A laboratory robot's user must be able to lift out the syringe, holder and all, without tools, and put it back in the same place. The holder seats on a flat slide. From the slide's lower end and the needle's axis, 2 mm pins stand out 3 mm at 14 mm to either side, 83 mm up, and at 11 mm to either side, 3 mm up. Magnets of 10 mm lie flush in the slide 10 and 72 mm up, and a sensor reads a 4 x 2 mm coding magnet 6 mm right, 53 mm up.

The glass barrel, 7.8 mm thick, has its axis 11 mm ahead of the seat; its flange, 12.4 x 2.4 mm, is centred 74 mm up. A latch with a 16 mm hub turns 12.5 mm left of the axis, 38 mm up, on an M3 screw with a 2 mm stop pin 5.3 mm above. The plunger pushes with up to 60 N. The slide leaves 45 mm of width and 87.5 mm of height. Solvent may drip on it. 400 a year.

Place and force are kept apart: pins locate the holder and carry the plunger's push, while magnets only keep it on its seat. At 60 N even a single 2 mm pin would see only about 19 MPa in shear. The push acts 11 mm ahead of the seat and tips the holder by 0.66 N m; the upper magnet, 72 mm from the lower edge, must resist about 9 N. That pull is to be tested.

The body is a plate of 38 x 87 x 3 mm with saddles standing 9 mm proud, all milled from one 6061 bar and anodised. An 8 mm groove takes the 7.8 mm barrel. Between the two upper saddles a gap of 2.6 mm holds the 2.4 mm flange, so the glass shifts by 0.2 mm at most when the plunger reverses.

Magnet pockets are 2 mm deep and leave 1 mm in front. The pin holes are 2.1 mm with a coned mouth, so the holder finds its pins by feel. The latch gets an M3 thread and a 2 mm hole for its stop pin.

The model, in build123d:

```python
"""Syringe holder. The needle's axis is at x = 0, y = -46, the seat at y = -35 and the slide's lower end at z = 0; the front looks toward -y."""

from build123d import *

UP = (0, 0, 1)
BACK = (0, 1, 0)
NEEDLE_Y = -46
SLIDE_Y = (-35, -30)
MAGNET_D = 10
MAGNET_Z = (10, 72)
HOLDER_PINS = [(-14, 83), (14, 83), (-11, 3), (11, 3)]
SENSOR_Z = 53
HOLDER_W, HOLDER_H, HOLDER_T, SADDLE_Y, FLANGE_Z, LATCH = 38, 87, 3, -47, 74, (-12.5, 38)
BARREL_D = 7.8
SADDLE_BEVEL = (5, 3.5)
LATCH_PIN_R = 5.3
FROM_TOP = (Align.CENTER, Align.CENTER, Align.MAX)


def at(place, way=UP, across=None):
    """A place whose z points along way."""
    return Location(Plane(place, x_dir=across, z_dir=way))


def about(size, middle=0):
    return (middle - size / 2, middle + size / 2)


def block(xs, ys, zs, r=0, axis=Axis.Z, mode=Mode.ADD):
    """A box between those limits, its edges along axis rounded by r."""
    with BuildPart(mode=Mode.PRIVATE) as box:
        with Locations((sum(xs) / 2, sum(ys) / 2, sum(zs) / 2)):
            Box(abs(xs[1] - xs[0]), abs(ys[1] - ys[0]), abs(zs[1] - zs[0]))
        if r:
            fillet(box.edges().filter_by(axis), r)
    add(box.part, mode=mode)


def pocket(xs, ys, zs, r=0, axis=Axis.Z):
    block(xs, ys, zs, r, axis, Mode.SUBTRACT)


def drill(d, places, way, depth):
    """Holes in a face that looks along way."""
    with Locations(*[at(p, way) for p in places]):
        Cylinder(d / 2, depth, align=FROM_TOP, mode=Mode.SUBTRACT)


def outline(*corners, mode=Mode.ADD):
    """A polygon in the open sketch; a third number rounds that corner."""
    with BuildSketch(mode=Mode.PRIVATE) as shape:
        Polygon(*[c[:2] for c in corners], align=None)
        for u, v, r in (c for c in corners if len(c) == 3):
            fillet(shape.vertices().sort_by_distance((u, v, 0))[0], r)
    add(shape.sketch, mode=mode)


back, face = SLIDE_Y[0], SLIDE_Y[0] - HOLDER_T
with BuildPart() as holder:
    block(about(HOLDER_W), (face, back), (0, HOLDER_H))
    for zs in ((5, 12), (FLANGE_Z - 8, FLANGE_Z - 1.3)):  # saddles; the barrel's flange lies between the upper two
        block(about(HOLDER_W), (SADDLE_Y, face), zs)
    with BuildSketch(Plane.XZ.offset(-face)):
        right = [(HOLDER_W / 2, FLANGE_Z + 1.3), (HOLDER_W / 2, FLANGE_Z + 6 - SADDLE_BEVEL[1]), (HOLDER_W / 2 - SADDLE_BEVEL[0], FLANGE_Z + 6)]
        outline(*right, *[(-x, z) for x, z in reversed(right)])
    extrude(amount=face - SADDLE_Y)
    pocket(about(BARREL_D + 0.2), (SADDLE_Y, NEEDLE_Y + BARREL_D / 2), (0, HOLDER_H))
    drill(MAGNET_D + 0.1, [(0, back, z) for z in MAGNET_Z], BACK, 2)
    drill(4.1, [(6, back, SENSOR_Z)], BACK, 2)  # coding magnet
    drill(2.1, [(x, back, z) for x, z in HOLDER_PINS], BACK, HOLDER_T)
    with Locations(*[at((x, back, z), BACK) for x, z in HOLDER_PINS]):  # lead-in for the pins
        Cone(1, 2, 1, align=FROM_TOP, mode=Mode.SUBTRACT)
    drill(3, [(LATCH[0], back, LATCH[1])], BACK, HOLDER_T)
    drill(2, [(LATCH[0], back, LATCH[1] + LATCH_PIN_R)], BACK, HOLDER_T)

result = holder.part
```
